A reading lamp is aimed by a ring round the rim of its shade. This part is the only link between the two. Datum: shade axis, z = 0 at the rim, z up; the part lies on the -x side.

- The ring is 6 mm steel rod, bent to a centre-line radius of 97 mm at z = 0. Its two ends butt at x = -97, and the joint has to be covered and held.
- Above is a brass lug on the shade, with a flat underside at z = 0. It is 25 mm wide, runs from x = -80 to -92.5, and has M3 threads at x = -86, y = ±8.
- A hand may push or pull with 40 N at the ring's far side, along z.
- Fingers touch it from below. The colour is aged brass, like the ring.
- 2,000 lamps a year, one each.

With one support, the far side of the ring is a long lever: 40 N × 183 mm = 7.3 N·m at the screws. I make the tab 25 mm wide, like the lug, and 5 mm thick. Across the two 3.4 mm screw holes that gives roughly 100 MPa, against about 125 for brass softened by brazing. At 4 mm it would pass 150.

The ring lies in a groove of 3.05 mm radius, cut to half the rod's depth along the ring's own curve. Silver brazing there closes the butt joint and fixes the ring in one operation, with 1.95 mm of brass left below.

The tab runs from x = -79 to -102, under the lug and just past the ring. Its lower edges are rounded by 1.5 mm and its corners by 2 mm for the fingers. It is milled from C360 flat bar, then brass plated together with the ring so that the two match.

The part in CadQuery (millimetres):

```python
"""Ring tab. In the shade's frame: it is screwed under the lug, and the ring is brazed in its groove."""

import cadquery as cq

M3_CLEAR = 3.4
RING_D, ROD_D = 200, 6
TAB_W, TAB_T, TAB_IN, TAB_OUT, TAB_R, TAB_EDGE, TAB_SCREW = 25, 5, 79, 102, 2, 1.5, (86, 8)
GROOVE_GAP = 0.05
RING_R = (RING_D - ROD_D) / 2
RING_SCREWS = [(-TAB_SCREW[0], side * TAB_SCREW[1]) for side in (-1, 1)]

groove = (
    cq.Workplane("XZ")
    .center(RING_R, 0)
    .circle(ROD_D / 2 + GROOVE_GAP)
    .revolve(360, (-RING_R, 0, 0), (-RING_R, 1, 0))
)

result = (
    cq.Workplane("XY")
    .center(-(TAB_IN + TAB_OUT) / 2, 0)
    .rect(TAB_OUT - TAB_IN, TAB_W)
    .extrude(-TAB_T)
    .edges("|Z")
    .fillet(TAB_R)
    .faces("<Z")
    .edges()
    .fillet(TAB_EDGE)
    .faces(">Z")
    .workplane(origin=(0, 0, 0))
    .pushPoints(RING_SCREWS)
    .hole(M3_CLEAR)
    .cut(groove)
)
```
